Please close the tail end of a ladder-climbing snake robot. Datum: x runs backward along the centre line.

The shells in front end at x = 41. Their outside there is part of a ball of 28 mm radius about x = 34, with four flats 52 mm across, and your part should carry that surface on. A metal block, 22 mm square, offers its end face at x = 53, with M2.5 threads on a 16 mm square.

The supply cable comes out on the centre line in a rubber boot 8.8 mm across, and the cap is slipped over it before assembly. Connectors stand round the block, out to 22 mm from the centre line at x = 47.4 and 18.7 mm at x = 50.5.

When the robot backs down, this end meets the rungs first, with up to 57 N. Nothing may stand proud that could hook on one. Two a year.

The cap goes on with the ball of its neighbours and is cut flat at x = 58, where a disc about 29 mm across is left. That is just enough for four screws on the 16 mm square, with 0.5 mm of material outside their counterbores.

At two a year I print it in ABS. It stands on its flat end, so the face that bears on the block looks up and needs no support. The ball leaves the bed at only 31°, so its first 4.2 mm do need it, and so do the floors of the counterbores.

The end wall is 5 mm thick and sits on the block, so a push on the end goes straight into metal. The counterbores are 2.6 mm deep and hide the 2.5 mm heads. They leave 2.4 mm under each head, and an M2.5x6 then takes 3.6 mm of thread.

The side wall is only 1.6 mm, because the connectors need the room: inside, the hollow is still 22.7 mm in radius at x = 47.4. A rung that pushes on the side, forward of x = 53, has no metal behind this wall: 57 N on one spot bends it to about 30 MPa, and to more at the free rim. Printed ABS has little to spare there, so press the first cap at its rim with 57 N before the robot climbs; if it cracks, have the cap sintered in PA12. A 9.2 mm hole passes the boot. The rim starts at x = 41.2, with a 0.2 mm seam, so that the end wall seats and not the rim.

The model, in CadQuery:

```python
"""Tail cap."""

import cadquery as cq
import math

BODY_D = 56
FLATS = 52
WALL = 1.6
SEAM = 0.2
FIT = 0.2  # gap all round the rubber boot
M25_CLEAR = 2.9
M25_SINK = 5.2
TAIL_DOME, TAIL_SEAM, TAIL_END, TAIL_WALL = 34, 41, 58, 5
TAIL_SQUARE = 16
CAP_SINK = 2.6
ANCHOR_END = TAIL_END - TAIL_WALL
BOOT_D = 8.8


def dome(x, inset):
    """Half a ball with the body's flats, closing the body at x toward the tail."""
    r = BODY_D / 2 - inset
    flats = FLATS - 2 * inset
    return (
        cq.Workplane("XY")
        .moveTo(x, 0)
        .lineTo(x, r)
        .threePointArc((x + r * math.sqrt(0.5), r * math.sqrt(0.5)), (x + r, 0))
        .close()
        .revolve(360, (0, 0, 0), (1, 0, 0))
        .intersect(cq.Workplane("XY", origin=(x, 0, 0)).box(2 * BODY_D, flats, flats))
    )


outside = dome(TAIL_DOME, 0).intersect(
    cq.Workplane("XY", origin=((TAIL_SEAM + SEAM + TAIL_END) / 2, 0, 0)).box(
        TAIL_END - TAIL_SEAM - SEAM, BODY_D, BODY_D
    )
)
inside = dome(TAIL_DOME, WALL).intersect(
    cq.Workplane("XY").box(2 * ANCHOR_END, BODY_D, BODY_D)
)

cap = (
    outside.cut(inside)
    .copyWorkplane(cq.Workplane("YZ", origin=(TAIL_END, 0, 0)))
    .pushPoints([(0, 0)])
    .hole(BOOT_D + 2 * FIT, TAIL_WALL)
    .rarray(TAIL_SQUARE, TAIL_SQUARE, 2, 2)
    .cboreHole(M25_CLEAR, M25_SINK, CAP_SINK, TAIL_WALL)
)

result = cap
```
